- Closes the slot through which a steel pipe enters a robot's hollow plastic forearm, and steadies the elbow on that pipe. It is permanent and must look like part of the arm.
- Datum: the axis of the pipe's upright leg, inside the upper arm, for x and y (rearward), the floor for z.
- Slot: 34 wide, corners 10.5, from y = 10 out through the back of the elbow.
- Forearm wall 3. Outer underside at y = 10, 27, 41, 48, 50: z = 800, 796, 802, 812, 821. Half widths there: 39, 37, 31, 24, 18.
- The upper arm fills the elbow from z = 868 up, back to y = 38. The opening for it starts at z = 866.
- Pipe: 21.3 diameter, in the plane x = 0, bent to a 45 centreline radius about y = −45, z = 889.
- Fitted from behind. Spilt soup must not collect inside.
- 400 a year.

The outside is a piece of the forearm's own double-curved skin, and the inside needs a rib. At 400 a year that suits printing in PA12, which needs no tool, can be bonded after priming, and takes the same paint as the arm.

The cover continues the 3 mm wall flush and stays 0.15 mm inside the slot all round for adhesive. It leaves out the space that the upper arm fills.

A rib in the middle, 4 mm thick and 24 mm high, runs forward from the back wall. Its end is hollowed to a radius of 55.8 mm, the outside of the pipe's bend plus 0.15 mm for adhesive. It slides under the bend from behind and then bears on it through that adhesive, so a knock on the elbow goes into steel. Left dry, it would stop short of the pipe. A bent pipe varies by more than 0.15 mm, so the cover is first tried in dry, and the rib's end is filed if it keeps the cover from sitting flush. The adhesive is then laid on the rib's end thickly enough to fill a wider gap too.

A 4 mm drain hole goes through the floor at y = 26, where the underside is lowest. Whatever gets into the arm runs out there.

CAD program (CadQuery, mm):

```python
"""Elbow cover. It fills the slot flush, and its rib bears on the bend of the pipe."""

import math
import cadquery as cq

WALL = 3
DRAFT = 1.5
BOND = 0.15
UPPER_ARM = (38, -48, 32, 2.4)  # the upper arm's end: rear, front, half width, fullness
FOREARM = ((50, 38, 76, 18, 2.8), (48, 28, 84, 24, 2.9), (41, 15, 91, 31, 3.1), (27, 3, 93, 37, 3.3), (10, 0, 88, 39, 3.3), (-15, 0, 81, 39, 3.3), (-50, 0, 73, 38, 3.2),
           (-120, 0, 68, 34, 3), (-200, 0, 63, 29, 3), (-270, 0, 58, 25, 3.3), (-320, 0, 57, 24, 3.6), (-345, 0, 50, 24, 3.8), (-370, 0, 39, 24, 3.8),
           (-392, 0, 29, 24, 3.8), (-401, 1, 24, 22, 3.6), (-406, 4, 18, 17, 3.2))
BELLY_Z, ARM_RISE = 805, 24  # the forearm's underside below the shoulder, and its slope
CUFF_Z, ELBOW_SLOT, ELBOW_RIB = 868, (34, 10, 10.5), 4  # the upper arm's end inside the forearm; the slot that passes the pipe: width, start, corner
CUFF_FLOOR = CUFF_Z - 2
DRAIN_AT, DRAIN_HOLE = (6, 26), 4  # at the lowest point of each elbow
PIPE_D = 21.3
PIPE_R = 45
PIPE_BED = 0.15
ELBOW_Z = BELLY_Z + (WALL + PIPE_BED + PIPE_D / 2) / math.cos(math.radians(ARM_RISE))


def sin(degrees):
    return math.sin(math.radians(degrees))


def cos(degrees):
    return math.cos(math.radians(degrees))


def running(lengths):
    """The running totals of some lengths, from 0."""
    totals = [0]
    for length in lengths:
        totals.append(totals[-1] + length)
    return totals


def interval(totals, s):
    """The index of the interval of the running totals that holds s."""
    return min(sum(1 for total in totals if total <= s), len(totals) - 1) - 1


def eased(rows, count=90):
    """Rows on curves that pass through the given ones and never overshoot them."""
    steps = [max(math.dist(a[:2], b[:2]), math.dist(a[2:4], b[2:4]), abs(b[4] - a[4])) for a, b in zip(rows, rows[1:])]
    rates = [[(v - u) / h for u, v in zip(a, b)] for a, b, h in zip(rows, rows[1:], steps)]
    slopes = [rates[0], *([2 * p * q / (p + q) if p * q > 0 else 0 for p, q in zip(a, b)] for a, b in zip(rates, rates[1:])), rates[-1]]
    starts, out = running(h ** 0.6 for h in steps), []
    for i in range(count):
        s = starts[-1] * i / (count - 1)
        k = interval(starts, s)
        t, h = (s - starts[k]) / (starts[k + 1] - starts[k]), steps[k]
        out.append([(1 + 2 * t) * (1 - t) ** 2 * a + t * (1 - t) ** 2 * h * p + t * t * (3 - 2 * t) * b + t * t * (t - 1) * h * q
                    for a, b, p, q in zip(rows[k], rows[k + 1], slopes[k], slopes[k + 1])])
    return out


def arch(half, high, n, draft=DRAFT):
    """Half a section as a spline from +half over the crown to -half; n is 2 for an ellipse and more for a fuller shape."""
    lean = math.tan(math.radians(draft)) * abs(high)
    turns = [k * 180 / 400 for k in range(401)]
    rise = [abs(sin(t)) ** (2 / n) if 0 < t < 180 else 0 for t in turns]
    fine = [((half - lean * r) * math.copysign(abs(cos(t)) ** (2 / n), cos(t)), high * r) for t, r in zip(turns, rise)]
    run = running(math.dist(a, b) for a, b in zip(fine, fine[1:]))
    points = []
    for k in range(17):
        s = run[-1] * k / 16
        i = interval(run, s)
        share = (s - run[i]) / (run[i + 1] - run[i])
        points.append(cq.Vector(*(u + (v - u) * share for u, v in zip(fine[i], fine[i + 1]))))
    ways = [cq.Vector(-lean, way * high).normalized() * (run[-1] / 16) for way in (1, -1)]
    return cq.Edge.makeSpline(points, tangents=ways, parameters=list(range(17)), scale=False)


def belly(y):
    """The height of the forearm's straight underside."""
    return BELLY_Z - y * sin(ARM_RISE) / cos(ARM_RISE)


def bows(side):
    """The half sections of the forearm on that side of its parting plane."""
    edges = []
    for u0, v0, u1, v1, out, n in eased([(y, belly(y) + low, y, belly(y) + high, half, n) for y, low, high, half, n in FOREARM]):
        a, b = cq.Vector(0, u0, v0), cq.Vector(0, u1, v1)
        plane = cq.Plane(origin=(a + b) * 0.5, xDir=a - b, normal=(a - b).cross(cq.Vector(1, 0, 0)))
        edges.append(arch((a - b).Length / 2, side * out, n).moved(cq.Location(plane)))
    return edges


def surface(side):
    """The skin of the forearm on that side of its parting plane."""
    half = cq.Solid.makeLoft([cq.Wire.assembleEdges([bow, cq.Edge.makeLine(bow.positionAt(1), bow.positionAt(0))]) for bow in bows(side)])
    return max(half.Faces(), key=lambda face: face.Area())


def lengthwise(face, depth, u, count=120):
    """Points that lie depth under the skin, from depth inside one flat end to depth inside the other."""
    u0, u1, v0, v1 = face._uvBounds()

    def beneath(depth, u, v):
        normal, spot = face.normalAt(u0 + (u1 - u0) * u, v0 + (v1 - v0) * v)
        return spot - normal * depth

    limits = []
    for v, inside in ((0, 0.2), (1, 0.8)):
        a, b, c = (beneath(0, share, v) for share in (0, 0.5, 1))
        square = (b - a).cross(c - a).normalized()
        for _ in range(36):
            middle = (v + inside) / 2
            v, inside = (v, middle) if abs((beneath(depth, u, middle) - a).dot(square)) > depth else (middle, inside)
        limits.append(v)
    return [beneath(depth, u, limits[0] + (limits[1] - limits[0]) * k / count) for k in range(count + 1)]


def whole(depth=0):
    """The forearm, or what lies deeper than depth under its skin."""
    if not depth:
        return cq.Solid.makeLoft([cq.Wire.assembleEdges(pair) for pair in zip(bows(1), bows(-1))])
    sides = []
    for side in (1, -1):
        face = surface(side)
        sides.append(list(zip(*(lengthwise(face, depth, i / 24) for i in range(25)))))
    wires = []
    for halves in zip(*sides):
        middles = [(halves[0][i] + halves[1][i]) * 0.5 for i in (0, -1)]
        first, last = (cq.Vector(0, middle.y, middle.z) for middle in middles)
        wires.append(cq.Wire.assembleEdges([cq.Edge.makeSpline([first, *half[1:-1], last], parameters=list(range(25))) for half in halves]))
    return cq.Solid.makeLoft(wires)


def girth(half, out, n, depth):
    """The level outline that lies depth inside a section."""
    edges = []
    for high in (out, -out):
        bow = arch(half, high, n)
        points = [bow.positionAt(k / 32) + cq.Vector(0, 0, 1).cross(bow.tangentAt(k / 32)) * (depth * math.copysign(1, high)) for k in range(33)]
        edges.append(cq.Edge.makeSpline([cq.Vector(half - depth, 0), *points[1:-1], cq.Vector(depth - half, 0)]))
    return cq.Wire.assembleEdges(edges)


def cuff():
    """The outline of the forearm's opening for the upper arm."""
    rear, front, out, n = UPPER_ARM
    return girth((rear - front) / 2, out, n, -BOND).moved(cq.Location((0, (rear + front) / 2, CUFF_FLOOR), (0, 0, 1), 90))


wide, start, corner = ELBOW_SLOT
plug = (
    cq.Workplane("XY", origin=(0, start + 30, BELLY_Z - 30))
    .rect(wide - 2 * BOND, 60 - 2 * BOND)
    .extrude(130)
    .edges("|Z")
    .fillet(corner - BOND)
)
rib = cq.Workplane("XY", origin=(0, FOREARM[0][0] - WALL / 2 - 35, CUFF_Z - 28)).box(ELBOW_RIB, 70, 24)
bend = (
    cq.Workplane("YZ", origin=(-ELBOW_RIB, -PIPE_R, ELBOW_Z + PIPE_R * math.tan(math.radians(45 + ARM_RISE / 2))))
    .circle(PIPE_R + BOND + PIPE_D / 2)
    .extrude(2 * ELBOW_RIB)
)
drain = cq.Workplane("XY", origin=(*DRAIN_AT, BELLY_Z - 30)).circle(DRAIN_HOLE / 2).extrude(30)

result = (
    plug
    .cut(cq.Workplane(obj=cq.Solid.extrudeLinear(cuff(), [], cq.Vector(0, 0, 60))))
    .intersect(cq.Workplane(obj=whole()))
    .cut(cq.Workplane(obj=whole(WALL)))
    .union(rib)
    .cut(bend)
    .cut(drain)
)
```
